In a sputtering machine this part carries a heated chuck on a push rod and shuts a station by sealing on a flat ring (land 254 to 280 mm diameter), with vacuum outside it and air behind the chuck. From its back face forward, the rod's 46.95 mm nose has its step at -7 mm and a 62 x 9 mm nut at 0; a bellows flange (80.2 mm bore, 7 mm thick, O-ring 106 x 3) seats at 0 with six M5 screws on 94 mm from 0°; the chuck's 238 mm foot seats at 20 mm, with O-ring 210 x 3, twelve M5 screws on 226 mm from -9° and a 202 x 10 mm ring hanging behind; the land is at 63 mm. It passes a 280 mm opening, its rear draws into a 277 mm bore, it is pushed with up to 11.9 kN, 0.35 litre of air must leave the bellows each stroke, and 60 are made yearly.

Vacuum outside and a long-lived sealing face call for 304, turned and then milled.

The rim runs from 255 to 275 mm, inside the land. Its dovetail groove keeps a 262 x 3.5 O-ring in place while the rim is off the land; at 2.75 mm deep it squeezes the ring by 21%. A 6.5 mm drop hole lets the dovetail cutter in. Three shallow notches are cut into the rim's outer edge and stop short of the sealing line.

Behind the lip the body is 269 mm, 4 mm clear of the bore. The ledge at 20 mm takes the foot. The pocket below it, 204 mm wide with its floor at 9 mm, clears the hanging ring by 1 mm, so the flange's screw heads are sunk 5 mm into that floor.

An 80 mm hub centres the bellows flange. Three 4 mm holes through it vent the bellows: 0.35 litre in one second flows at only 9 m/s.

CAD program (FreeCAD, mm):

```python
"""Cup. Its rim presses the wafer holder's ring against the chamber wall."""

from math import cos, radians, sin, tan
import FreeCAD as App
import Part
from FreeCAD import Vector

EDGE = 0.5
M5_CLEAR = 5.5
M5_HEAD = 9.5
DOVETAIL_MOUTH, DOVETAIL_ANGLE = 0.9, 30  # the mouth as a share of the cord, and the flanks' lean
FLANGE_CIRCLE = 94
FLANGE_SCREWS = 6
CUP_D, LIP_D, LIP_L, LIP_FILLET, CUP_FRONT_Z = 269, 275, 21, 2, 135
CUP_Z, CUP_BORE, CUP_FLOOR, POCKET_D, LEDGE_H = 72, 255, 9, 204, 20
HUB_D, HUB_L, HUB_BORE, NUT_WELL_D, CUP_SCREW_SUNK, LEDGE_TAP = 80, 7, 47, 66, 5, 10.5
VENT_D, VENT_CIRCLE, VENTS = 4, 73, 3  # the bellows breathes through the cup and the rod
CUP_SEAL_D, CUP_CORD, CUP_SEAL_DEPTH, DROP_HOLE = 262, 3.5, 2.75, 6.5  # the dovetail cutter enters by the drop hole
CUP_H = CUP_FRONT_Z - CUP_Z
CUP_NOTCHES = [(0, 4, 2.5), (180, 4, 2.5), (140, 3, 2)]  # angle, width, depth: less than the seal groove's
CUP_NOTCH_END = CUP_SEAL_D + CUP_CORD + 2  # they stop outside the line on which the O-ring seals
FOOT_CIRCLE = 226
FOOT_SCREWS = 12
CLOCK = -9


def polar(r, angle):
    return r * cos(radians(angle)), r * sin(radians(angle))


def circle_of(d, count, start=0):
    return [polar(d / 2, start + 360 * k / count) for k in range(count)]


def dovetail(bore, cord, depth, z):
    """Corners (diameter, z) of a groove in the face at z that keeps its O-ring."""
    flare = 2 * depth * tan(radians(DOVETAIL_ANGLE))
    return [(bore + cord + side * (DOVETAIL_MOUTH * cord + flare * deep), z - depth * deep) for side, deep in ((-1, 0), (-1, 1), (1, 1), (1, 0))]


CUP_GROOVE = dovetail(CUP_SEAL_D, CUP_CORD, CUP_SEAL_DEPTH, CUP_H)
DROP_AT = polar((CUP_SEAL_D + CUP_CORD) / 2, 90)
VENT_AT = circle_of(VENT_CIRCLE, VENTS, 180 / FLANGE_SCREWS)


def section(*steps):
    """Half section of a round piece, from its corners (diameter, z)."""
    points = [Vector(d / 2, 0, z) for d, z in steps]
    return Part.Face(Part.makePolygon(points + points[:1]))


def turned(*steps):
    """Round piece, from the corners (diameter, z) of its half section."""
    return section(*steps).revolve(Vector(0, 0, 0), Vector(0, 0, 1), 360)


def rims(piece, *corners):
    """The round edges at these (diameter, z)."""
    circles = [e for e in piece.Edges if isinstance(e.Curve, Part.Circle)]
    return [e for e in circles if any((e.Curve.Center - Vector(0, 0, z)).Length + abs(2 * e.Curve.Radius - d) < 0.001 for d, z in corners)]


def holes(places, d, z, depth):
    """Holes from z, upward for a positive depth."""
    return [Part.makeCylinder(d / 2, abs(depth), Vector(x, y, min(z, z + depth))) for x, y in places]


def notch(angle, width, depth):
    """Round-ended notch in the rim, open to the outside."""
    inner, outer, half = CUP_NOTCH_END / 2, LIP_D - CUP_NOTCH_END / 2, width / 2
    a, b = Vector(outer, -half, CUP_H), Vector(inner + half, -half, CUP_H)
    c, d = Vector(inner + half, half, CUP_H), Vector(outer, half, CUP_H)
    outline = Part.Wire([
        Part.LineSegment(a, b).toShape(),
        Part.Arc(b, Vector(inner, 0, CUP_H), c).toShape(),
        Part.LineSegment(c, d).toShape(),
        Part.LineSegment(d, a).toShape(),
    ])
    return Part.Face(outline).extrude(Vector(0, 0, -depth)).rotated(Vector(0, 0, 0), Vector(0, 0, 1), angle)


cup = turned((HUB_BORE, -HUB_L), (HUB_D, -HUB_L), (HUB_D, 0), (CUP_D, 0), (CUP_D, CUP_H - LIP_L), (LIP_D, CUP_H - LIP_L), (LIP_D, CUP_H), (CUP_BORE, CUP_H),
             (CUP_BORE, LEDGE_H), (POCKET_D, LEDGE_H), (POCKET_D, CUP_FLOOR), (NUT_WELL_D, CUP_FLOOR), (NUT_WELL_D, 0), (HUB_BORE, 0))
cup = cup.makeFillet(LIP_FILLET, rims(cup, (CUP_D, CUP_H - LIP_L)))
cup = cup.makeChamfer(EDGE, rims(cup, (HUB_BORE, -HUB_L), (HUB_D, -HUB_L), (CUP_D, 0), (LIP_D, CUP_H - LIP_L), (LIP_D, CUP_H), (CUP_BORE, CUP_H), (POCKET_D, LEDGE_H)))
cup = cup.cut(turned(*CUP_GROOVE))
cup = cup.cut(holes([DROP_AT], DROP_HOLE, CUP_H, -CUP_SEAL_DEPTH)).removeSplitter()
for angle, width, depth in CUP_NOTCHES:
    cup = cup.cut(notch(angle, width, depth))
cup = cup.cut(holes(circle_of(FOOT_CIRCLE, FOOT_SCREWS, CLOCK), 5, LEDGE_H, -LEDGE_TAP))
cup = cup.cut(holes(circle_of(FLANGE_CIRCLE, FLANGE_SCREWS), M5_CLEAR, 0, CUP_FLOOR))
cup = cup.cut(holes(circle_of(FLANGE_CIRCLE, FLANGE_SCREWS), M5_HEAD, CUP_FLOOR, -CUP_SCREW_SUNK))
cup = cup.cut(holes(VENT_AT, VENT_D, -HUB_L, HUB_L + CUP_FLOOR))

result = cup.removeSplitter()
Part.show(result)
```
